Six infrared receivers stand round the edge of a small robot's top deck and pick up 38 kHz messages from neighbours, and this is the body of one; 3,000 a year. It stands on the deck and looks out horizontally, with four leads at 1.2 mm pitch down its back. A 0.2 mm steel shield, 4.6 mm wide, lies on its front and top and has a round opening of 3.4 mm at half the body's height. Across the middle of the front the shield widens to 6.4 mm, and two fingers, 0.2 mm thick, turn back round one end of the body. Along the rim each body has about 4.5 mm of depth and 7 mm of width, and room lighting falls on it.

The body has to seal the chip, pass infrared and stop daylight. Dark epoxy does all three, moulded round the lead frame in one shot. Epoxy grips its mould, and a body with straight sides would stick there. So the top, underside and ends, and the ears' inner sides, taper by 3° from the parting line, which runs round the back. That takes 0.13 mm off each face at the front. The shield is bent square, so its top and fingers clear the tapered faces by up to 0.13 mm. The underside meets the deck only along its rear edge, so the body is held level while its leads are soldered; left free, it could lean forward by 3°.

It is 2.5 mm deep and, at the back, 6.6 mm wide and 4.8 mm high. That width takes four leads at 1.2 mm pitch with material to spare outside them, and it stays within the rim's 7 mm, at 6.8 mm with the shield's fingers.

The lens belongs to the same moulding: a dome 3.3 mm across at mid-height, which passes through the shield's opening and stands 1.1 mm proud of the steel. It gathers light from a wide angle without being shaded by the opening's edge.

On top, an ear rises 0.3 mm at each end, 0.7 mm wide at the back and 0.44 mm at the front. The ears leave at least 5.2 mm between them, so the 4.6 mm shield lies in a shallow channel with at least 0.3 mm free on each side. The lens stops it sooner: in the 3.4 mm opening, the steel can slide only 0.05 mm sideways from the middle.

The model, in FreeCAD:

```python
"""Decoder."""

import math

import FreeCAD as App
import Part
from FreeCAD import Vector

DECODER = (2.5, 6.6, 4.8)  # deep, wide, high
DECODER_LENS = (3.3, 1.1)  # across, proud
TAPER = 0.131  # off each face at the front: 3 degrees of draft over the depth
SHIELD_T = 0.2

deep, wide, high = DECODER


def drafted_block(width, height):
    """Block on the floor, full size at the back and narrower toward +X."""
    block = Part.makeWedge(
        -width / 2, -deep / 2, 0, TAPER, -width / 2 + TAPER,
        width / 2, deep / 2, height, height - TAPER, width / 2 - TAPER,
    )
    return block.rotated(Vector(0, 0, 0), Vector(0, 0, 1), -90)


# Full size at the back, on the parting line, and narrower toward the front
body = drafted_block(wide, high)
ear = drafted_block(0.7, high + 0.3)
ear_y = (wide - 0.7) / 2
# ears either side of the shield
body = body.multiFuse([ear.translated(Vector(0, y, 0)) for y in (-ear_y, ear_y)]).removeSplitter()

# The ears' front edges only: a chamfer on the parting line would catch in the mould
ear_edges = [
    e for e in body.Edges
    if abs(e.CenterOfMass.x - deep / 2) < 0.001
    and abs(e.CenterOfMass.z - (high + 0.3 - TAPER)) < 0.001
]
body = body.makeChamfer(0.25, ear_edges)

# Lens: a quarter ellipse turned about its axis
center = Vector(deep / 2, 0, high / 2)
rim = center + Vector(0, DECODER_LENS[0] / 2, 0)
tip = center + Vector(DECODER_LENS[1] + SHIELD_T, 0, 0)
profile = Part.Wire([
    Part.Ellipse(rim, tip, center).toShape(0, math.pi / 2),
    Part.LineSegment(tip, center).toShape(),
    Part.LineSegment(center, rim).toShape(),
])
lens = Part.Face(profile).revolve(center, Vector(1, 0, 0), 360)

result = body.fuse(lens).removeSplitter()
Part.show(result)
```
